Two long shafts bring power to a robot's wrist, and each drives a bevel pinion through a pair of spur gears. This is the larger gear of that pair; with two in each wrist, 1,000 are needed a year.

Measured from the outer face of the pinion's ball bearing:

- Pinion shank: 10 mm in diameter, ending at 14 mm.
- Circlip in front of the bearing: from 0 to about 1 mm, its lugs reaching in to 7.3 mm from the axis.
- Driving gear: 12 teeth, module 0.8, 20°, profile shift +0.4, from 4 to 15 mm, at 20.8 mm centres. Ratio 40:12.
- Housing: a pocket 37 mm across, with its floor at 3 mm and its mouth at 17 mm.
- Peak torque 10 N m, reversing; mesh play 0.04 mm; grease.

The wheel has to pass a circlip before it can rest on the bearing. A slim hub does that: 13 mm across, 0.8 mm clear of the lugs, and 5 mm long. It bears on the inner ring only and carries the teeth 2 mm above the pocket's floor.

Forty teeth of module 0.8 with a shift of −0.4 suit the given centres. They make the wheel 33 mm across, so it turns freely in the 37 mm pocket. The teeth are 9 mm wide and end flush with the shank.

At peak they take 10 / 0.016 = 625 N on small, reversing flanks. I use 16MnCr5, hobbed and case-hardened, with bore and flanks ground.

The bore is 9.98 mm. Pressed on the 10 mm shank, it grips roughly 30 N m under the teeth alone, three times the peak, so neither key nor screw is needed.

The part in CadQuery (millimetres):

```python
"""Wrist wheel. z runs outward along the pinion's axis from the level of the wrist's centre; the outer face of the ball bearing is at z = 123."""

import math
import cadquery as cq

PRESS = 0.02
BEARINGS = {  # bore, outside, width, grams
    "6900": (10, 22, 6, 10),
}
WRIST_WHEEL = (0.8, 40, -0.4, 128, 137, 0.02, 20)  # module, teeth, shift, z0, z1, thinned, angle
m, n, shift, z0, z1, thinned, angle = WRIST_WHEEL
tip = m * (n + 2 + 2 * shift)


def polar(r, angle):
    return r * math.cos(math.radians(angle)), r * math.sin(math.radians(angle))


PINION_BEARING = 117
CIRCLIP_AT = PINION_BEARING + BEARINGS["6900"][2]
EDGE = 0.3


def turned():
    hub = (
        cq.Workplane("XY", origin=(0, 0, CIRCLIP_AT))
        .circle(13 / 2)
        .extrude(z0 - CIRCLIP_AT)
        .faces("<Z")
        .edges()
        .chamfer(EDGE)
    )
    return (
        cq.Workplane("XY", origin=(0, 0, z0))
        .circle(tip / 2)
        .extrude(z1 - z0)
        .edges("%CIRCLE")
        .chamfer(EDGE)
        .union(hub)
        .faces("<Z")
        .workplane(origin=(0, 0, CIRCLIP_AT))
        .hole(10 - PRESS)
        .edges(cq.selectors.RadiusNthSelector(0))
        .chamfer(EDGE)
    )


def tooth_gaps():
    """What the hob takes out of a blank: involute gaps, with a tooth on +x."""
    alpha = math.radians(angle)
    base, top, root = m * n / 2 * math.cos(alpha), tip / 2 + 0.05 * m, tip / 2 - 2.25 * m

    def half(r):
        roll = math.acos(min(1, base / r))
        return math.degrees((math.pi / 2 + 2 * shift * math.tan(alpha) - thinned / m) / n + math.tan(alpha) - alpha - math.tan(roll) + roll)

    middle = (base + top) / 2
    gaps = cq.Workplane("XY", origin=(0, 0, z0)).circle(top + 1)
    for k in range(n):
        a = 360 * k / n
        foot = polar(root, a - half(root))
        gaps = gaps.lineTo(*foot) if k else gaps.moveTo(*foot)
        gaps = (
            gaps.lineTo(*polar(base, a - half(base)))
            .threePointArc(polar(middle, a - half(middle)), polar(top, a - half(top)))
            .lineTo(*polar(top, a + half(top)))
            .threePointArc(polar(middle, a + half(middle)), polar(base, a + half(base)))
            .lineTo(*polar(root, a + half(root)))
        )
    return gaps.close().extrude(z1 - z0)


result = turned().cut(tooth_gaps())
```
